Two ball checks lock the oil in a hydraulic cylinder, and between them a free piston must push one ball open whenever the pump feeds the other's line, yet keep the two lines apart. It slides in an 8 mm bore; from the bore's middle, 2.5 mm pump galleries enter at ±13 mm, the ball seats' inner faces stand at ±15.5 mm, each with a slot 2.5 mm wide and 1 mm deep right across it that lets the oil out when the piston lies against it, and beyond a 3 mm hole in each seat the lowest point of a shut 5 mm ball lies at ±22 mm, free to lift 1.5 mm. The shut-in oil may reach 210 bar, up to 2 l/min then leaves past the opened ball, and the pilot pressure should stay far below the load's; 3,000 a year run in clean hydraulic oil from -20 °C up.

An 8 mm piston against a 3 mm seat has an area ratio of (8/3)² = 7. A ball shut by 210 bar holds with 21 × 7.07 = 148 N, and about 30 bar on the piston's 50 mm² lifts it.

The piston is the same at both ends. Its 16 mm land is 0.015 mm smaller than the bore and seals by that fit, with a shallow groove at mid-length to even out the pressure round it. Pushed fully over, the land still ends 1.75 mm short of the gallery.

A 5.5 mm boss at each end meets the seat after 2 mm of travel. By then the stem, whose tip starts 0.8 mm from the ball, has lifted it 1.2 mm, short of the ball's own limit. The stem is 1.8 mm thick, which leaves 4.5 mm² of the hole for the oil, or 7.4 m/s at 2 l/min. It carries 148 / 2.54 = 58 MPa.

I turn it from 42CrMo4, harden it because the stems strike hard balls, and grind the land.

The model, in CadQuery:

```python
"""Pilot piston."""

import cadquery as cq

PILOT_D, PILOT_PLAY, PILOT_L, PILOT_GROOVE = 8, 0.015, 16, (7.2, -0.55, 1.1)  # seals by its fit; the groove evens the pressure round it
PILOT_BOSS_D, PILOT_BOSS_Y, STEM_D, STEM_Y = 5.5, 13.5, 1.8, 21.2


def solid(*profile):
    """Revolves (diameter, z) points about z, closed to the axis."""
    points = [(0, profile[0][1]), *[(d / 2, z) for d, z in profile], (0, profile[-1][1])]
    return cq.Workplane("XZ").polyline(points).close().revolve(360, (0, 0), (0, 1))


def groove(sizes, surface):
    root, start, width = sizes
    return cq.Workplane("XY", origin=(0, 0, start)).circle(surface / 2).circle(root / 2).extrude(width)


PILOT_HALF = [(PILOT_D - PILOT_PLAY, PILOT_L / 2 - 0.4), (PILOT_D - 0.8, PILOT_L / 2), (PILOT_BOSS_D, PILOT_L / 2), (PILOT_BOSS_D, PILOT_BOSS_Y),
              (STEM_D + 0.8, PILOT_BOSS_Y), (STEM_D, PILOT_BOSS_Y + 0.6), (STEM_D, STEM_Y)]

result = solid(*[(d, -z) for d, z in PILOT_HALF[::-1]], *PILOT_HALF).cut(groove(PILOT_GROOVE, PILOT_D))
```
